- Two tabs, one on each wide side, hold a plastic cap on the open end of a robot's forearm.
- Datum: the cap's lower edge, z up into the cap.
- Forearm: steel tube with a 5 mm wall, ending at z = -2. The tab is welded to the inside of the wall.
- Cap: same outline as the tube, 5 mm wall, straight inside up to z = 32 and rounded above. One M5 x 10 screw a side comes through it at z = 20.
- The screw must also keep a foam seal pressed between cap and tube.
- Load: cable tugs on the cap, about 100 N.
- 24 a year.

A tab that lies flat on the inside of the tube and runs on up into the cap lines the two up and gives the screw something to bite on.

It is 5 mm S355, laser-cut and tapped M5. A 10 mm screw through the cap's 5 mm wall has 5 mm left, which just fills the thread. For 100 N that is plenty, and the screw's end doesn't stick out toward the cables.

The tab runs from z = -20 to 30. The lower 18 mm lie against the tube, which is enough for a weld down both sides. The upper end stops 2 mm short of where the cap begins to round, so it doesn't foul the rounding. But the tab's face is flush with the cap's inside, with no play: 0.1 mm of paint on each tab already makes the cap tight, and its edge catches on the tab's square top. Before welding, grind a 1 mm bevel along the tab's upper edge, on the side toward the wall; the plastic then springs over the paint. It is 30 mm wide, with 4 mm corner radii. The thread is masked when the forearm is painted.

CAD program (build123d, mm):

```python
"""Cap tab. Y is the brief's z, from the cap's lower edge; the face on Z = 0 lies against the wall."""

import math
from types import SimpleNamespace as Size
from build123d import *

CAP = Size(height=48, round=16, screw_z=20, plugs=[(-49.5, -8), (-49.5, 24)], stem=20, plug=42)
TAB = Size(width=30, t=5, low=-20, high=30)


def outline(points, plane=Plane.XY):
    """A sketch through corners (x, y) or (x, y, radius)."""
    ends = []
    for before, corner, after in zip([points[-1], *points], points, [*points[1:], points[0]]):
        here = Vector(corner[:2])
        if len(corner) == 2:
            ends.append((here, None, here))
            continue
        u, v = (Vector(before[:2]) - here).normalized(), (Vector(after[:2]) - here).normalized()
        half, r = math.radians(u.get_angle(v)) / 2, corner[2]
        ends.append((here + u * r / math.tan(half), here + (u + v).normalized() * (r / math.sin(half) - r), here + v * r / math.tan(half)))
    with BuildSketch(plane) as sketch:
        with BuildLine():
            for (start, crown, end), (following, _, _) in zip(ends, ends[1:] + ends[:1]):
                if crown is not None:
                    ThreePointArc(start, crown, end)
                if (following - end).length > 1e-5:
                    Line(end, following)
        make_face()
    return sketch.sketch


def slab(points, t, z=0, mode=Mode.ADD):
    """Extrudes an outline upward from z."""
    extrude(outline(points, Plane.XY.offset(z)), t, dir=(0, 0, 1), mode=mode)


def oblong(x0, x1, y0, y1, r=0):
    return [(x, y, r) if r else (x, y) for x, y in ((x0, y0), (x1, y0), (x1, y1), (x0, y1))]


def disc(d, z0, z1, spots=((0, 0),), plane=Plane.XY, mode=Mode.ADD):
    """Cylinders along a plane's normal."""
    with Locations(*[plane.location * Pos(x, y, (z0 + z1) / 2) for x, y in spots]):
        Cylinder(d / 2, abs(z1 - z0), mode=mode)


def holes(d, z0, z1, spots=((0, 0),), plane=Plane.XY):
    disc(d, z0, z1, spots, plane, Mode.SUBTRACT)


with BuildPart() as part:
    slab(oblong(-TAB.width / 2, TAB.width / 2, TAB.low, TAB.high, 4), TAB.t)
    holes(5, 0, TAB.t, [(0, CAP.screw_z)])

result = part.part
```
